- Job: takes the drive from a motor's pinion to the hollow gear shaft in the base joint of a robot arm.
- Shaft: ground seat 53.04 mm across, standing on a collar 57 across. The collar's top is z = 0; the seat ends at z = 18, where a bearing follows.
- Key in the shaft: 4 wide, 12 long, centred at z = 7, its outer face 28.0 from the axis.
- Pinion: 24 teeth, module 2, 20° pressure angle, hardened. Its axis is 81 mm away, and its teeth run from z = 2.5 to 17.5.
- Room: a round chamber 124 across, with its roof at z = 17.
- Load: 34 N m at the motor's peak, both ways, at up to 1200 rpm.
- Runs in semi-fluid grease; no access without lifting the turret.
- 500 a year.

The centre distance fixes the teeth: 81 mm at module 2 makes 81 teeth in all, so 57 here. The tips are 118 mm across, which leaves 3 mm to the chamber's wall.

I make the wheel 14 mm high. It ends 3 mm under the roof and covers 11.5 mm of the pinion's teeth. The tooth force is 34 N m / 57 mm = 600 N, which gives a contact pressure of about 590 MPa. A soft steel would be near its limit there, and the wheel is hard to reach, so I take 16MnCr5: turned, hobbed, case-hardened, and ground in the bore.

The bore is 53.00, a press fit of 0.04 mm. A keyway 4 wide and 1.8 deep runs right through and clears the key's top by 0.3 mm; the key carries the peak if the press fit slips. Both ends of the bore have a 0.5 mm chamfer, so the wheel can be pressed on either way up. At this size a plain disc needs no web or holes.

CAD program (CadQuery, mm):

```python
"""J1 wheel. Heights count from the underside of the robot's foot: the collar's top, z = 0 in the brief, is z = 257 here."""

import math
import cadquery as cq

LEAD_IN = 0.5  # chamfer of bores and spigots


def polar(radius, angle, x=0, y=0):
    return x + radius * math.cos(math.radians(angle)), y + radius * math.sin(math.radians(angle))


KEYWAY = {6: 2.8, 4: 1.8, 2: 1.0}  # DIN 6885: depth in the hub, by width
BACKLASH = 0.1
WHEEL_MODULE = 2
WHEEL_TEETH = 57
WHEEL_Z = (257, 271)
WHEEL_BORE = 53
WHEEL_KEY = (4, 12)


def keyway(shaft, key, length, start=0):
    return cq.Workplane("XY", origin=(0, 0, start)).box(shaft / 2 + KEYWAY[key], key, length, centered=(False, True, False))


def tooth_flank(module, teeth, shift=0):
    """An involute flank as (radius, half the tooth's angle in degrees), from root to tip; 20 degrees pressure angle."""
    pressure, pitch = math.radians(20), module * teeth / 2
    base, root, tip = pitch * math.cos(pressure), pitch + module * (shift - 1.25), pitch + module * (shift + 1)
    half = (math.pi / 2 + 2 * shift * math.tan(pressure) - BACKLASH / module) / teeth + math.tan(pressure) - pressure
    start = max(base, root + 0.3 * module)
    flank = [(r, math.degrees(half - math.tan(math.acos(base / r)) + math.acos(base / r))) for r in (start, (start + tip) / 2, tip)]
    return [(root, flank[0][1] + math.degrees(0.2 * module / root)), *flank]


def gear(flank, teeth, z0, z1):
    """A toothed blank between two heights, with a tooth on +x."""
    section = cq.Workplane("XY", origin=(0, 0, z0))
    for k in range(teeth):
        at = 360 * k / teeth
        rising, falling = ([polar(r, at + way * half) for r, half in flank] for way in (-1, 1))
        section = section.lineTo(*rising[0]) if k else section.moveTo(*rising[0])
        section = (
            section.lineTo(*rising[1])
            .threePointArc(rising[2], rising[3])
            .threePointArc(polar(flank[3][0], at), falling[3])
            .threePointArc(falling[2], falling[1])
            .lineTo(*falling[0])
        )
    return section.close().extrude(z1 - z0)


wheel = (
    gear(tooth_flank(WHEEL_MODULE, WHEEL_TEETH), WHEEL_TEETH, *WHEEL_Z)
    .faces(">Z")
    .workplane(origin=(0, 0, 0))
    .hole(WHEEL_BORE)
    .edges(cq.selectors.BoxSelector((-1, -1, WHEEL_Z[0] - 1), (1, 1, WHEEL_Z[1] + 1)))  # the bore's rims, by their centres
    .chamfer(LEAD_IN)
    .cut(keyway(WHEEL_BORE, WHEEL_KEY[0], WHEEL_Z[1] - WHEEL_Z[0], WHEEL_Z[0]))
)

result = wheel
```
